- In a chiller whose compressor rocks on rubber mounts, this part steadies two copper lines that carry valves.
- Datum: axis of the left line x = 0, middle of the pipe clips y = 0 (forward positive), deck z = 0.
- Lines: 7.94 mm tubes along y at x 0 and 71, z 252.6.
- Clips: they sit 6.5 mm below the tube axes. Their M5 screws enter from above at x 12.5 and 58.5, y 0.
- Deck: M5 nuts at x 19 and 64, y 27, also screwed from above.
- Room: x -1 to 88, y -20 to 39. A filter-drier takes up y beyond 25 where x is below 21, from z 45 to 135.
- Load: valves and fittings of about 0.6 kg; allow for a horizontal jolt of 1 g when the chiller is rolled.
- Dry, warm air inside the cabinet.
- 2,000 a year.

Two lines at one height above a flat deck call for a post with a foot and a shelf. It is a 75 mm wide strip of galvanised steel, laser-cut and bent twice.

- **Z shape.** The foot points forward and the shelf backward. If both pointed backward, the shelf would cover the foot's screws and no driver could reach them from above. If both pointed forward, the upright would stand behind the clips, and the foot would be 50 mm long instead of 24 and bend further.
- **Height, 246.1 mm.** This puts the shelf's top 6.5 mm below the tube axes, where the clips sit.
- **Thickness, 1.9 mm.** A jolt of 6 N at the tubes gives 6 x 253 = 1,520 N·mm at the foot. Across its two 5.5 mm holes the section is 64 x 1.9 mm, or 38.5 mm³, so the stress is 39 MPa. Strength would allow less, but 1.21 mm sheet would bend 3.9 times as far.
- **Threads.** The sheet would hold little more than two turns of M5, so the shelf has 6.4 mm holes for clinch nuts.

The model, in OpenSCAD:

```openscad
// Pipe post, drawn in the chiller's coordinates: the brief's datum lies at x 91, y 374, z 73.42.

$fn = 96;

T = 1.21;  // 18 gauge
BASE_T = 3.42;  // 10 gauge
SCREW_HOLE = 5.5;
CLINCH_HOLE = 6.4;  // for M5 self-clinching nuts
CASTOR_H = 70;
DECK = CASTOR_H + BASE_T;
EVAP = [69, T + 8, 415.5];
EVAP_PORT = [22, 89.5];
GAS_X = EVAP.x + EVAP_PORT[0];
LOW_Z = EVAP.z - EVAP_PORT[1];
TEE = 6;
LINK = 36;
RISER_X = 162;
BYPASS_TEE = [RISER_X, 350, LOW_Z];

// P-clips: the tube's height, and from it to the screw
CLIP_Y = BYPASS_TEE.y + TEE + LINK / 2;
CLIP_H = 6.5;
CLIP_REACH = 12.5;

POST_T = 1.9;  // bent to an inner radius of one thickness
POST_XS = [95, 170];
POST_Y = CLIP_Y + 14;
POST_TOP = LOW_Z - CLIP_H;

POST_SCREWS = [for (x = [110, 155]) [x, POST_Y + 13, DECK]];
CLIPS = [for (x = [GAS_X + CLIP_REACH, RISER_X - CLIP_REACH]) [x, CLIP_Y, POST_TOP]];  // beside expansion valve and solenoid

function arc(centre, r, start, end) =
    let (steps = $fn / 4)
    [for (i = [0 : steps])
        let (a = start + (end - start) * i / steps)
        centre + r * [cos(a), sin(a)]];

// Section of the bent sheet, in y and z: foot, upright and top flange.
module section() {
    foot_bend = [POST_Y + POST_T, DECK + 2 * POST_T];
    top_bend = [POST_Y - 2 * POST_T, POST_TOP - 2 * POST_T];
    polygon(concat(
        [[POST_Y + 22, DECK + POST_T]],
        arc(foot_bend, POST_T, 270, 180),
        arc(top_bend, 2 * POST_T, 0, 90),
        [[CLIP_Y - 9, POST_TOP], [CLIP_Y - 9, POST_TOP - POST_T]],
        arc(top_bend, POST_T, 90, 0),
        arc(foot_bend, 2 * POST_T, 180, 270),
        [[POST_Y + 22, DECK]]
    ));
}

module holes(places, d, reach = 4) {
    for (p = places)
        translate(p)
            cylinder(d = d, h = 2 * reach, center = true);
}

difference() {
    translate([POST_XS[0], 0, 0])
        rotate([90, 0, 90])
            linear_extrude(POST_XS[1] - POST_XS[0])
                section();
    holes(POST_SCREWS, SCREW_HOLE);
    holes(CLIPS, CLINCH_HOLE);
}
```
